A pair of angular-contact bearings sits in a housing against a shoulder, and needs a ring to clamp its outer rings there. Take the front face of the first bearing as zero and measure forward, toward the gear.

The bearing is 37 mm outside, and its outer ring is solid from 32 mm outward. The housing has an M40 × 1 thread from 1.5 to 8 mm, where it ends; nothing may stand out beyond that. A spacer 25 mm across turns through the middle at up to 6,000 rpm.

The gear's thrust, 66 N at peak, pushes the bearings away from this ring, so it only has to clamp. It is tightened from the front, once, with thread locker on its thread, and runs in grease. 2,000 are needed each year.

An externally threaded ring fits the room: M40 × 1, turned from C45 and 7 mm high, so it ends 1 mm inside the housing. With the thread starting at 1.5 mm and the ring's front chamfer taking 0.7 mm, 4.8 mm of it engages, ample for a ring that only clamps.

The bore is 29 mm. That leaves 2 mm all round the turning spacer, while the end face still covers the bearing's solid outer ring from 32 to 37 mm.

There is no room for a hexagon, so four blind holes in the front face take a pin spanner. They are 2.5 mm wide and 3 mm deep on a 34 mm circle, midway between bore and thread root, with a little over 1 mm of steel on each side. The thread has 0.7 mm chamfers at both ends and the bore 0.5 mm ones, so the ring looks the same from either side but for its holes.

The model, in build123d:

```python
"""Lock ring. z = 0 is its front face, 7 mm ahead of the bearing's; z runs back toward the bearing."""

import math
from build123d import *

EDGE = 0.5
LOCK_THREAD = 40
LOCK_BORE = 29
LOCK_H = 7
LOCK_PCD = 34
NUT_HOLE = 2.5
NUT_HOLE_L = 3


def polar(radius, degrees):
    return radius * math.cos(math.radians(degrees)), radius * math.sin(math.radians(degrees))


def circle_of(diameter, count, start=0):
    return [polar(diameter / 2, start + 360 * k / count) for k in range(count)]


def half_section(corners):
    """(radius, z) points of a closed list of corners, each (diameter, z) or (diameter, z, chamfer)."""
    plain = [Vector(c[0] / 2, c[1]) for c in corners]
    points = []
    for k, (corner, p) in enumerate(zip(corners, plain)):
        beside = (plain[k - 1], plain[(k + 1) % len(plain)])
        points += [p + (q - p).normalized() * corner[2] for q in beside] if len(corner) > 2 else [p]
    return [(p.X, p.Y) for p in points]


def turned(corners):
    """The sketch that is revolved about z for a round piece."""
    with BuildSketch(Plane.XZ) as sketch:
        with BuildLine():
            Polyline(*half_section(corners), close=True)
        make_face()
    return sketch.sketch


def point_of(diameter):
    """Length of a 140 degree drill point."""
    return diameter / 2 * math.tan(math.radians(20))


def drilled(size, depth):
    """A blind hole from z = 0 down."""
    with BuildPart() as hole:
        revolve(turned([(0, 0), (size, 0), (size, -depth), (0, -depth - point_of(size))]), Axis.Z)
    return hole.part


LOCK_TURNED = [(LOCK_BORE, 0, EDGE), (LOCK_THREAD, 0, 0.7), (LOCK_THREAD, LOCK_H, 0.7), (LOCK_BORE, LOCK_H, EDGE)]

with BuildPart() as lock:
    revolve(turned(LOCK_TURNED), Axis.Z)
    with Locations(*[Pos(x, y) * Rot(180, 0, 0) for x, y in circle_of(LOCK_PCD, 4)]):
        add(drilled(NUT_HOLE, NUT_HOLE_L), mode=Mode.SUBTRACT)

result = lock.part
```
